- Purpose: cover and hold a rod aerial that points aft from a drone's trailing edge.
- Aerial: 8 mm across, 85 long. Its lead end lies 13 mm inside the fairing ahead, measured from the fairing's rear face, and its tip 72 behind that face.
- Fairing: 34 mm across at its rear face, with a bore of 25.2 mm, 12 deep.
- The aerial slides in from the fairing's end and must sit on the axis without rattling.
- Radio waves must pass. Loads are the airstream and knocks in handling.
- Two on each aircraft, 400 a year.

Metal or carbon would screen the aerial, so the cap is nylon. It is sintered from PA12, which makes the thin shell and its inner collar in one piece without a tool.

The outside is 28 mm across and 74 mm long, with a 0.9 mm wall and a 4 mm round at the end. A hollow spigot, 25 mm across and 12 long, enters the fairing's bore with 0.1 mm all round for glue. Its tip is tapered to find the hole.

At the far end stands a collar, 14 mm long, with a bore of 8.2 mm. It centres the aerial's tip, and the 2 mm end wall stops it at 72 mm. With 0.1 mm all round the aerial would still rattle, and could slide forward, so it is glued into the collar. The spigot is open, 22.8 mm wide, so loose powder falls out after printing and the aerial goes in from the same side.

CAD program (CadQuery, mm):

```python
"""Stub cap."""

import cadquery as cq

STUB_WALL = 0.9
STUB = [(290, 0), (265, 8.5), (240, 13.5), (205, 17), (124, 17)]  # outline of the fairing: distance ahead of the drone's tail face (as for CAP_END), radius
CAP_D = 28
CAP_END = 50
CAP_SPIGOT = 12
AERIAL_D = 8


def revolved(profile):
    """A ring or disc about z from its section, as (radius, z) corners."""
    return cq.Workplane("XZ").polyline(profile).close().revolve(360, (0, 0), (0, 1))


r, length, bore = CAP_D / 2, STUB[-1][0] - CAP_END, AERIAL_D / 2 + 0.1
cap = revolved([(0, length), (r, length), (r, 0), (r - 1.5, 0), (r - 1.5, 0.6 - CAP_SPIGOT), (r - 1.8, -CAP_SPIGOT), (r - 2.6, -CAP_SPIGOT),
                (r - 2.6, 1), (r - STUB_WALL, 3), (r - STUB_WALL, length - 4), (r - 3, length - 2), (bore + 1, length - 2), (bore + 1, length - 16), (bore, length - 16), (bore, length - 2), (0, length - 2)])
cap = cap.faces(">Z").edges("%CIRCLE").fillet(4)

result = cap
```
